Between two columns 550 mm apart, this piece carries the sideways axis of a dispensing robot. The datum is the rail seats' plane, at mid-height and mid-length. Two guide rails, 12 mm wide and 520 mm long, lie 30 mm above and below. The columns reach from 22 mm in front to 68 mm behind, with M6 clearance holes 40.5 mm above and below, at 12 and 56 mm behind, and dowel holes 33 mm above and below, 17.5 mm behind. A stepper drives a belt between the rails: 57 mm square, 76 mm long, with a 38.1 mm pilot, its shaft 240 mm right of the middle. The carriage passes 13 mm in front. It weighs about 103 N with its load, and hangs forward enough to twist the beam with 12 N m; the needles are 165 mm in front and should hold 0.05 mm. The beam also holds the belt's idler 237 mm left of the middle, a home sensor 205 mm left, a block with a buffer at each end, a sheet cover over the motor's tail and, on top, the fixed end of a drag chain 207 mm left. Cables run through its hollow to the left column; those from the chain enter through the top, 252 mm left. Yearly need: 300.

Twist matters more than weight here, because any rotation is multiplied by 165 mm at the needles. I therefore close the section into a box behind the rails, with 5 and 6 mm walls, 96 mm high and 80 mm deep overall. Its torsion constant is at least 1.4 million mm⁴. Even if the left column took all 12 N m with the carriage at the far right, the needles would sink about 0.03 mm, not counting the motor window. That sag is steady, so it costs little repeatability.

It is a 6063-T6 extrusion, sawn and then cut on the router. The rail lands have 1 mm of stock. Milling it off leaves flat seats and a shoulder that sets one rail; the other is aligned to it.

The motor sits in a bored seat behind the trough's floor. Its body passes through an 83 x 60 mm window in the back wall, since only 46 mm lie between that seat and the beam's back. All four corners are solid for the M6 threads, and two pressed dowels at each end set the beam square.

The part in build123d (millimetres):

```python
"""Beam. The origin is the brief's datum; x points right, y up and z to the front."""

import math
from build123d import *

PITCH = {3: 0.5, 4: 0.7, 5: 0.8, 6: 1.0}
LEAD_IN = 0.5
PRESS = 0.02
DOWEL_D = 4
DOWEL_IN = 7
BASE_W = 550
WAY_D = {"base": 16, "column": 20, "beam": 14, "hood": 12.7, "sensor": 9.5}
FLOOR, BACK, TROUGH, SEAT_OUT, LAND = -16, -22, 20, 37, 1
RAIL_Y = 30
RAIL_L = 520
RAIL_W = 12
RAIL_SCREWS = range(-250, 251, 50)  # every second hole
COVER_UNDER = 22
TRAVEL = 400
OVERRUN = 3
CARRIAGE_L = 100
BUFFER_L = 12
END_X = TRAVEL / 2 + OVERRUN + CARRIAGE_L / 2 + BUFFER_L
MOTOR_X = 240
MOTOR_HOLES = [(a * 47.14 / 2, b * 47.14 / 2) for a in (-1, 1) for b in (-1, 1)]  # NEMA 23
PILOT_BORE = 38.2
TEETH = 20
BELT_PITCH = 3
PITCH_R = TEETH * BELT_PITCH / (2 * math.pi)
BELT_TIP = 8
IDLER_D = 20
IDLER_Y = BELT_TIP - IDLER_D / 2  # keeps the clamped run parallel to the rails
FORK_SCREWS = [(-18, -12.5), (-18, 12.5)]
SENSOR_Y = -2.6
SENSOR_HOLES = [(-10, 0), (10, 0)]
FLAG_X = -5
SENSOR_X = FLAG_X - TRAVEL / 2
SENSOR_WAY = (SENSOR_X + 34, SENSOR_Y)


def centres(teeth):
    """Distance from pulley to idler for a belt of so many teeth."""
    return round((teeth * BELT_PITCH - math.pi * (2 * PITCH_R - IDLER_Y)) / 2, 1)


BELT_TEETH = 340
IDLER_X = MOTOR_X - centres(BELT_TEETH)
COLUMN_FRONT = 465
BEAM_DOWELS = [(y, -17.5) for y in (-33, 33)]
BEAM_H, BEAM_BACK, BEAM_WALL, LIP_TOP = 96, -68, 5, 12
BEAM_SEAT_Y = COLUMN_FRONT + COVER_UNDER
BEAM_BOLTS = [(y, z) for y in (-40.5, 40.5) for z in (-12, -56)]
BEAM_WINDOW, BEAM_WAY = (188, 271, 30), (-252, -42)
HOOD_SCREWS = [(x, y) for x in (198, 245) for y in (-41.5, 41.5)]
CHAIN_Y = 540
CHAIN_FIXED_X = -207
CHAIN_HOLES = [(-15, -5), (-15, 5)]
BASE_DOWN = (Align.CENTER, Align.CENTER, Align.MAX)


def on(face, level, spots):
    """Places on a flat face that looks toward +X, -Y and so on; spots give the other two coordinates."""
    k = "XYZ".index(face[1])
    out = tuple(int(face[0] + "1") * (i == k) for i in range(3))
    return [Plane((*p[:k], level, *p[k:]), x_dir=(0, 1, 0) if k == 0 else (1, 0, 0), z_dir=out).location for p in spots]


def about(centre, spots):
    return [(centre[0] + a, centre[1] + b) for a, b in spots]


def both(half):
    """An outline and its mirror image in the first coordinate."""
    return half + [(-a, b) for a, b in reversed(half)]


def block(xs, ys, zs, mode=Mode.ADD):
    with Locations((sum(xs) / 2, sum(ys) / 2, sum(zs) / 2)):
        Box(abs(xs[1] - xs[0]), abs(ys[1] - ys[0]), abs(zs[1] - zs[0]), mode=mode)


def span(width):
    return (-width / 2, width / 2)


def outline(points, mode=Mode.ADD):
    area = sum(a[0] * b[1] - b[0] * a[1] for a, b in zip(points, points[1:] + points[:1]))
    Polygon(*(points if area > 0 else points[::-1]), align=None, mode=mode)


def prism(axis, ends, points, voids=(), mode=Mode.ADD):
    """A section in the other two coordinates, extruded along the axis."""
    plane = {"X": Plane.YZ.offset(ends[0]), "Y": Plane.XZ.offset(-ends[1]), "Z": Plane.XY.offset(ends[0])}[axis]
    with BuildSketch(plane) as section:
        outline(points)
        for void in voids:
            outline(void, Mode.SUBTRACT)
    extrude(section.sketch, amount=ends[1] - ends[0], dir=plane.z_dir, mode=mode)


def turned(points, mode=Mode.ADD):
    """A profile of (radius, z), revolved about z."""
    with BuildSketch(Plane.XZ) as profile:
        outline(points)
    revolve(profile.sketch.faces(), Axis.Z, mode=mode)


def pad(plane, spots, size, radius, height, mode=Mode.ADD):
    """Rounded rectangles raised from a plane, or sunk into it."""
    with BuildSketch(plane) as shape:
        with Locations(*spots):
            if radius >= min(size) / 2:
                SlotOverall(max(size), min(size), rotation=0 if size[0] > size[1] else 90)
            else:
                RectangleRounded(*size, radius)
    extrude(shape.sketch, amount=height, dir=plane.z_dir, mode=mode)


def drilled(places, d, depth):
    with Locations(*places):
        Cylinder(d / 2, depth, align=BASE_DOWN, mode=Mode.SUBTRACT)


def countersunk(places, d, mouth):
    with Locations(*places):
        Cone(d / 2, mouth / 2, (mouth - d) / 2, align=BASE_DOWN, mode=Mode.SUBTRACT)


def bored(places, d, depth, lead_in=LEAD_IN):
    """A fitting bore with its lead-in."""
    drilled(places, d, depth)
    countersunk(places, d, d + 2 * lead_in)


def dowel_seats(places, depth=DOWEL_IN + 1):
    bored(places, DOWEL_D - PRESS, depth)


def tapped_through(places, m, depth):
    drilled(places, m, depth)


def tapped(places, m, depth):
    """A blind thread, drilled three pitches deeper."""
    core, end = (m - PITCH[m]) / 2, depth + 3 * PITCH[m]
    with BuildPart(mode=Mode.PRIVATE) as hole:
        turned([(0, 0), (m / 2, 0), (m / 2, -depth), (core, -depth), (core, -end), (0, -end - core * math.tan(math.radians(31)))])
    with Locations(*places):
        add(hole.part, mode=Mode.SUBTRACT)


def beam_section():
    half = BEAM_H / 2
    points = [(half, BEAM_BACK), (half, LIP_TOP), (half - 3.5, LIP_TOP), (half - 3.5, -3), (SEAT_OUT, -3), (SEAT_OUT, LAND), (TROUGH, LAND), (TROUGH, FLOOR)]
    return both(points), [both([(34, BEAM_BACK + BEAM_WALL), (34, -50), (half - BEAM_WALL, -50), (half - BEAM_WALL, BACK)])]


def drive_holes(motor_x, idler_x, sensor_x, belt_y):
    """Motor seat, and the threads for the idler fork and the home sensor."""
    bored(on("-Z", BACK, [(motor_x, belt_y)]), PILOT_BORE, FLOOR - BACK)
    tapped(on("-Z", BACK, about((motor_x, belt_y), MOTOR_HOLES)), 4, 9)
    tapped_through(on("+Z", FLOOR, about((idler_x, belt_y + IDLER_Y), FORK_SCREWS)), 4, FLOOR - BACK)
    tapped_through(on("+Z", FLOOR, about((sensor_x, belt_y + SENSOR_Y), SENSOR_HOLES)), 3, FLOOR - BACK)


SHOULDERS = (-RAIL_Y + RAIL_W / 2 + 0.5, RAIL_Y - RAIL_W / 2)  # the second rail bears on its shoulder, the first is aligned to it


def twin_rail_seats(length):
    for shoulder in SHOULDERS:
        block(span(length), (shoulder, math.copysign(SEAT_OUT, shoulder)), (0, LAND), Mode.SUBTRACT)
    for s in (-1, 1):
        block((s * RAIL_L / 2, s * length / 2), (-SEAT_OUT, SEAT_OUT), (0, LAND), Mode.SUBTRACT)
    tapped(on("+Z", 0, [(x, y) for x in RAIL_SCREWS for y in (-RAIL_Y, RAIL_Y)]), 3, 7)
    tapped(on("+Z", 0, [(x, y) for x in span(END_X + length / 2) for y in (-RAIL_Y, RAIL_Y)]), 4, 10)
    drive_holes(MOTOR_X, IDLER_X, SENSOR_X, 0)
    drilled(on("+Z", FLOOR, [SENSOR_WAY]), WAY_D["sensor"], FLOOR - BACK)


x0, x1, half = BEAM_WINDOW
with BuildPart() as p:
    prism("X", span(BASE_W), *beam_section())
    twin_rail_seats(BASE_W)
    pad(Plane.XY.offset(BEAM_BACK), [((x0 + x1) / 2, 0)], (x1 - x0, 2 * half), 6, BEAM_WALL, Mode.SUBTRACT)
    tapped(on("-Z", BEAM_BACK, HOOD_SCREWS), 3, 8)
    for face, x in zip(("-X", "+X"), span(BASE_W)):
        tapped(on(face, x, BEAM_BOLTS), 6, 16)
        dowel_seats(on(face, x, BEAM_DOWELS))
    tapped_through(on("+Y", BEAM_H / 2, about((CHAIN_FIXED_X, BEAM_SEAT_Y - CHAIN_Y), CHAIN_HOLES)), 3, 14)
    drilled(on("+Y", BEAM_H / 2, [BEAM_WAY]), WAY_D["beam"], BEAM_WALL)

result = p.part
```
